A robot vacuum's left wheel sits on a swinging arm that is put in from below. This part closes the arm's two pivots from underneath and completes the robot's belly.

Measure outboard from the robot's centre plane, fore and aft from the pivot axis, and up from the belly's face.
- Pivot axis: 19 up. Journals: 27.1 diameter at 80 to 82 outboard, 8 diameter at 122 to 124.
- The arm's case, 103 to 121 outboard, has a radius of 14 about the pivot and runs rearward. It drops to 13° below level.
- The tyre starts at 83.5 outboard and comes within 15.7 behind the axis.
- Chassis posts end 2 up, at (68.3, 19.4 behind), (62, 24.2 ahead) and (126.9, 8 ahead).
- A side brush turns at (90, 57 ahead). Leave it a radius of 31 at the belly and 25 at 2 up.

Load: 8 N down from the small journal. Grit and hair. 50,000 a year.

This is a flat plate with two saddles. It is 2 mm thick, the height of the chassis posts, so it lies flush with the belly. I mould it in ABS, which gives plate and saddles in one piece.

The saddles have radii of 13.75 and 4.15, about 0.2 and 0.15 more than the journals, so the arm swings freely. Each is 1.8 thick at its foot. Draft narrows the small one to about 1.5 x 7.6 under the journal: 8 N / (1.5 × 7.6) = 0.7 MPa.

Behind the pivot the plate ends at 9 mm. There the dropped case clears it by 0.5 mm; at about 11 mm they would touch. Inboard of the wheel a tab runs further back to the rear post.

A cone is cut from the front edge for the brush. Three holes take 2.6 mm tapping screws, with seats 1 mm deep for their heads.

CAD program (CadQuery, mm):

```python
"""Left wheel plate.

x runs outboard from the robot's centre plane, y rearward and z up.
The pivot axis lies at y = -17, z = 27, and the belly's face at z = 8.
"""

import cadquery as cq

wall = 2
draft_angle = 0.55
through = 2.9
head_d = 5.6
under = 8
floor = 10
wheel_plate_gate = (56.8, -24)
pivot_y = -17
pivot_z = 27
opening_x = (82, 103.5, 122.3)
wheel_plate_screws = [(68.3, 2.4), (62, -41.2), (126.9, -25)]
brush_at = (90, -74)
dish_r, dish_z = 31, 13


def wheel_plate_blank():
    inner, outer, rear, front = wheel_plate_gate[0], 124.3, -2, -46.5
    plate = (
        cq.Workplane("XY", origin=(0, 0, under))
        .polyline([
            (inner, front), (119, front), (outer, -32), (outer, -8),
            (opening_x[0], -8), (opening_x[0], rear), (inner, rear),
        ])
        .close()
        .extrude(floor - under)
        .edges("|Z and (<X or <Y)")
        .fillet(3)
    )
    for x, y in wheel_plate_screws[::2]:
        cx, cy = (x, y - 2) if y > 0 else (x - 2, y)
        lug = (
            cq.Workplane("XY", origin=(cx, cy, under))
            .slot2D(4 + 8.4, 8.4, 90 if y > 0 else 0)
            .extrude(floor - under)
        )
        plate = plate.union(lug)
    return plate


def sunk_holes(places, face, depth):
    """Through holes in a plate, with seats for the screws' heads in its underside."""
    underside = cq.Workplane("XY", origin=(0, 0, face)).pushPoints(places)
    shanks = underside.circle(through / 2).extrude(depth)
    heads = (
        cq.Workplane("XY", origin=(0, 0, face))
        .pushPoints(places)
        .circle(head_d / 2)
        .extrude(1)
    )
    return shanks.union(heads)


def make_left_wheel_plate():
    plate = wheel_plate_blank()

    # Saddles under the trunnions
    for r, x0, x1, z in ((13.75, 80.2, 82, 19), (4.15, 122.2, 124, 25)):
        trunnion = cq.Workplane("YZ", origin=(x0 - 3, pivot_y, pivot_z)).circle(r).extrude(6)
        saddle = (
            cq.Workplane("XY", origin=((x0 + x1) / 2, pivot_y, floor))
            .rect(x1 - x0, 2 * (r - 0.2))
            .extrude(z - floor, taper=draft_angle)
            .cut(trunnion)
        )
        plate = plate.union(saddle)

    dish = (
        cq.Workplane("XZ", origin=(*brush_at, 0))
        .polyline([(0, under - 2), (dish_r + 6, under - 2), (16, dish_z), (0, dish_z)])
        .close()
        .revolve(360, (0, 0, 0), (0, 1, 0))
    )
    return plate.cut(dish).cut(sunk_holes(wheel_plate_screws, under, wall))


result = make_left_wheel_plate()
```
